The joint between a terminal box and its lid has to withstand water jets and be opened now and then for wiring. Both parts are 84 mm square with 6 mm corners. The box's rim is 3 mm wide and swells to bosses of 5.5 mm radius round four M4 screws on a 70.5 mm square. From the lid, a metal stop 7 mm across and 1.6 mm high surrounds each screw and lands on the box. Live terminals fill the middle, which must stay open. The supply is 20,000 a year, one for each motor.

With the lid stopped at 1.6 mm, a 2 mm sheet is squeezed by 20% each time it is closed, so it seals again after opening and can't be crushed. NBR sheet is cut on a steel-rule die.

The outline matches the two parts, 84 mm square with 6 mm corners. The window is 77 mm across, which makes the band 3.5 mm wide. That is 0.5 mm more than the rim, so the rim is covered even if the gasket sits slightly off, and the strip doesn't tear when it is lifted out.

In the corners the band widens into eyes round 7.4 mm holes that clear the stops. About 3 mm of rubber remains outside each hole and 3.3 mm inside, of which the boss clamps 1.8 mm, so water that follows a screw down still meets a seal. The four stops locate the gasket.

CAD program (build123d, mm):

```python
"""Lid gasket."""

from build123d import *

BOX_W = 84
BOX_R = 6
LID_SCREWS = 70.5
LID_GASKET_T = 2
STOP_D, LID_BOSS = 7, 5.5  # stops round the screws set the gasket's squeeze, and carry the earth from box to lid
GASKET_WINDOW, GASKET_HOLE, GASKET_EYE, ROOM_R = 77, STOP_D + 0.4, LID_BOSS + 1.5, 1.4


def square(pitch):
    return [(a * pitch / 2, b * pitch / 2) for a in (-1, 1) for b in (-1, 1)]


def room_outline(width, screws, boss):
    """A square room less a screw boss in each corner."""
    with BuildSketch() as room:
        Rectangle(width, width)
        with Locations(square(screws + 2 * boss)):
            RectangleRounded(4 * boss, 4 * boss, boss, mode=Mode.SUBTRACT)
        fillet([v for v in room.vertices() if max(abs(v.X), abs(v.Y)) > width / 2 - 0.01], ROOM_R)
    return room.sketch


with BuildPart() as gasket:
    with BuildSketch():
        RectangleRounded(BOX_W, BOX_W, BOX_R)
        add(room_outline(GASKET_WINDOW, LID_SCREWS, GASKET_EYE), mode=Mode.SUBTRACT)
        with Locations(square(LID_SCREWS)):
            Circle(GASKET_HOLE / 2, mode=Mode.SUBTRACT)
    extrude(amount=LID_GASKET_T)

result = gasket.part
```
